A fixed axle carries the two idler pulleys at the tail of a linear unit, and is drawn outward to tension both belts. From its middle, the idlers' sleeves sit 40 mm to each side; they are 55.6 mm long with a bore of 15.875 mm plus 0.04. The block around it is 160 mm wide and has a slot 16 mm high for the axle. Two M6 screws, 74 mm to each side, pull it at right angles to its length. At peak drive force both runs of a belt pull with 850 N, so each belt loads it with about 1.7 kN. It does not turn, the hall is dry, and 120 are needed a year.

Bright C45 bar already has the size and surface that the sleeves need, so 15.875 mm bar is cut to 164 mm, chamfered 0.5 mm at both ends and blackened. No diameter is turned.

The screws hold the axle 74 mm from the middle and the belts load it at 40 mm, so the moment is 1,700 x 34 = 58 N m. Over a section modulus of 393 mm³ that gives 147 MPa, well below this steel's yield. The axle bows about 0.2 mm.

The two M6 threads go right through the bar. They lie outside the sleeves, where the bending moment has fallen to nothing, so the holes do not weaken the loaded part. Through threads also let the screws draw the axle further as the belts settle. With one screw at each end, the two belts can be set to the same tension.

The model, in FreeCAD:

```python
"""Beam idler shaft. It stands still; along z."""

import FreeCAD as App
import Part
from FreeCAD import Vector

X = Vector(1, 0, 0)
LEAD_IN = 0.5


def pair(half, middle=0):
    return (middle - half, middle + half)


def boss(points, way, d, length):
    """Cylinders that start at the points and run that way."""
    return [Part.makeCylinder(d / 2, length, p, way) for p in points]


WIDE = 160
AXLE_Z = 32.5
SHAFT_OUT = 2
AXLE_D = 15.875
TENSION_IN = 6


def tension_screws(width):
    return [(y, AXLE_Z) for y in pair(width / 2 - TENSION_IN)]


width = WIDE

length = width + 2 * SHAFT_OUT
shaft = Part.makeCylinder(AXLE_D / 2, length, Vector(0, 0, -length / 2))
shaft = shaft.makeChamfer(LEAD_IN, [e for e in shaft.Edges if isinstance(e.Curve, Part.Circle)])
# The cutters stand out of the shaft on both sides
shaft = shaft.cut(boss([Vector(AXLE_D, 0, y) for y, _ in tension_screws(width)], -X, 6, 2 * AXLE_D))

result = shaft
Part.show(result)
```
